At each end of a three-cell AA pack in a hanging crane scale, one of these contacts joins a cell to a supply wire, and the same piece should serve at plus and at minus. It stands in a moulded slot 0.55 mm thick, 13.5 mm wide and 15 mm deep, whose front wall, 1.4 mm thick, is open over its full height in line with the cell's axis, 6.2 mm wide at plus and 10.7 mm at minus; measured from the pocket's floor, the cell's axis is 7.15 mm up, and through the floor, which is 2 mm thick, an opening 4 x 1.2 mm leads to the inside of the housing, where the wire is soldered. At minus a coil spring of 5.5 mm outside and 4.5 mm inside diameter, pressing with up to 6 N, has to be centred and soldered on; the housing may get damp, and 40,000 are needed a year.

The coil spring supplies the contact force, so the plate itself need not flex. Plain DC01 steel, 0.4 mm thick, is cheap, takes solder once nickel plated, and slides into the 0.55 mm slot. A progressive die suits 40,000 a year.

The plate is 13.3 x 14.7 mm and all but fills the slot, so 6 N cannot tip it. A plate of 13.5 mm has no side play at the floor, and binds if plate or slot is slightly off size; 13.3 mm leaves 0.1 mm on each side. On the cell's axis it has a pressed button 0.8 mm high. Its base is 4.4 mm across and centres the 4.5 mm bore of the spring at minus. Its flat top, 2.8 mm across, meets the cell's pip at plus. One piece therefore does both jobs.

A tag 3 mm wide runs through the floor and is folded over behind it after fitting, which locks the contact without a screw. A 1.2 mm hole near its end takes the wire, which is soldered and trimmed flush before the tag is folded: afterwards the hole lies flat on the moulded floor, which would block the wire and soften under the iron.

CAD program (CadQuery, mm):

```python
"""End contact. The pocket's floor is at y = CONTACT_H, and +y points down through it; +z points to the cell."""

import cadquery as cq

CELL_D = 14.3
CELL_PITCH = 15
POCKET_WALL = 2
CONTACT_T, CONTACT_W, CONTACT_H, BUTTON_D, BUTTON_H = 0.4, 13.3, 14.7, 2.8, 0.8  # the slot is 13.5 wide at the floor
TAG_W = 3
TAG_L = 4
TAG_HOLE_D = 1.2
FOLD_R = 0.6
TAG_HOLE_AT, TAG_Y = TAG_L - TAG_W / 2, CONTACT_H + POCKET_WALL + CONTACT_T / 2


def buttons(cells):
    """On each cell's axis; a button meets the plus pip, or centres the spring at minus."""
    return [((k - (cells - 1) / 2) * CELL_PITCH, CONTACT_H - CELL_D / 2) for k in range(cells)]


def contact_plate(cells):
    plate = (
        cq.Workplane("XY")
        .box(CONTACT_W + (cells - 1) * CELL_PITCH, CONTACT_H, CONTACT_T, centered=(True, False, False))
        .edges("|Z")
        .fillet(0.5)
    )
    cone = cq.Solid.makeCone(BUTTON_D / 2 + BUTTON_H, BUTTON_D / 2, BUTTON_H)
    cones = cq.Workplane("XY").pushPoints(buttons(cells)).eachpoint(lambda loc: cone.moved(loc), True)
    return plate.union(cones.translate((0, 0, CONTACT_T))).cut(cones)


cells = 1

inner_r, outer_r = FOLD_R - CONTACT_T / 2, FOLD_R + CONTACT_T / 2
tag_in, tag_out = TAG_Y - CONTACT_T / 2, TAG_Y + CONTACT_T / 2

tag = (
    cq.Workplane("YZ")
    .moveTo(CONTACT_H, 0)
    .lineTo(tag_out - outer_r, 0)
    .tangentArcPoint((tag_out, outer_r), relative=False)
    .lineTo(tag_out, TAG_L)
    .lineTo(tag_in, TAG_L)
    .lineTo(tag_in, CONTACT_T + inner_r)
    .tangentArcPoint((tag_in - inner_r, CONTACT_T), relative=False)
    .lineTo(CONTACT_H, CONTACT_T)
    .close()
    .extrude(TAG_W / 2, both=True)
)
tag_hole = (
    cq.Workplane("XZ", origin=(0, TAG_Y, TAG_HOLE_AT))
    .circle(TAG_HOLE_D / 2)
    .extrude(0.5, both=True)
)

result = contact_plate(cells).union(tag).cut(tag_hole)
```
